When a child pushes a toy robot by hand, its wheel must slip on the shaft before the gears break. This piece turns with the shaft, and two sprung pawls in the wheel catch in it.

Datum: the shaft's outer end; distances go inward, in mm.

- Shaft: steel, 2.6 across and knurled over the last 3.6, then 3.0.
- Wheel: free on the shaft. Its hub, 6 across, ends at 4.05 and needs this piece as its outer stop, with little play. Its web begins at 6.7.
- Pawls: acetal, opposite each other, from 3.4 to the web. Their noses have a radius of 0.35 and 70° between the flanks, and rest 6.49 from the axis. The leaves behind them lie at 7.4.
- Hold 0.06 N·m; slip at about 0.07 N·m, either way, in steps below 15°.
- 40,000 a year, two in each robot.

The pawls set the rim: 32 notches between radii of 6.45 and 7.0 mm. The crests stay 0.4 short of the leaves. Each click is 11.25°, and the notches are symmetric, so it slips alike both ways. I choose PA6 because the pawls are acetal, and two different plastics wear each other less.

The teeth have to stand beside the wheel's hub, while the shaft ends further out. So the piece is a cup, open inward, on a hub of its own that reaches outward. The cup is 10.5 across inside, well clear of the 6 mm hub, and its wall is 1.2 under the notches.

The bore is 2.50, pressed on the knurl, and blind. The knurl bites 0.05 deep all round. PA6 grows by about 0.6% as it takes up moisture from the air, which opens the bore by 0.015 and still leaves a bite of over 0.04. A press of only 0.02 mm on the diameter would nearly vanish with that, and the star could then turn on the shaft before the pawls slip at 0.07 N·m. The star is driven on until the closed end meets the shaft, which leaves 0.15 mm to the wheel's hub without any gauge. It is injection moulded, with the gate on the closed end.

The part in FreeCAD (millimetres):

```python
"""Clutch star. A toothed cup over the wheel's hub, with a notch on +X; it stands on the closed end of its own hub.
Z = 0 is the outer face of that closed end, 1.2 outside the shaft's end, and Z runs inward. SHAFT_TOP and STAR_Z count outward from the middle of the robot."""

import math
import FreeCAD as App
import Part
from FreeCAD import Vector

DRAFT = 1
LEAD_IN = 0.3
STAR_PRESS = 0.1  # on the diameter: the knurl still bites when moisture has opened the bore by 0.015
SHAFT_END_D = 2.6
SHAFT_TOP = 43.7
STAR_R, STAR_TEETH, STAR_DEPTH, STAR_WALL, STAR_RIM, STAR_HUB_D, STAR_Z = 7, 32, 0.55, 1.2, 2.6, 5.4, 39.8
STAR_TOP = SHAFT_TOP + STAR_WALL


def post(at, d, tip, root, draft=DRAFT):
    """A boss or core pin along z: d across at its tip, and wider by the draft toward its root."""
    length = abs(root - tip)
    way = Vector(0, 0, math.copysign(1, root - tip))
    return Part.makeCone(d / 2, d / 2 + length * math.tan(math.radians(draft)), length, Vector(at[0], at[1], tip), way)


def bore(at, d, mouth, end, lead_in=LEAD_IN):
    """A hole along z, with a lead-in at its mouth."""
    way = math.copysign(1, end - mouth)
    points = [(0, mouth), (d / 2 + lead_in, mouth), (d / 2, mouth + way * lead_in), (d / 2, end), (0, end), (0, mouth)]
    profile = Part.Face(Part.makePolygon([Vector(at[0] + r, at[1], z) for r, z in points]))
    return profile.revolve(Vector(at[0], at[1], 0), Vector(0, 0, 1), 360)


def toward(at, distance, angle, z):
    return Vector(at[0] + distance * math.cos(math.radians(angle)), at[1] + distance * math.sin(math.radians(angle)), z)


face = STAR_TOP - STAR_Z
points = [toward((0, 0), STAR_R if k % 2 else STAR_R - STAR_DEPTH, 180 * k / STAR_TEETH, face - STAR_WALL) for k in range(2 * STAR_TEETH)]
star = Part.Face(Part.makePolygon(points + points[:1])).extrude(Vector(0, 0, STAR_WALL + STAR_RIM))
star = star.fuse(post((0, 0), STAR_HUB_D, 0, face - STAR_WALL)).removeSplitter()
star = star.cut(post((0, 0), 2 * (STAR_R - STAR_DEPTH - STAR_WALL), face, face + STAR_RIM))
star = star.cut(bore((0, 0), SHAFT_END_D - STAR_PRESS, face, STAR_WALL))

result = star.removeSplitter()
Part.show(result)
```
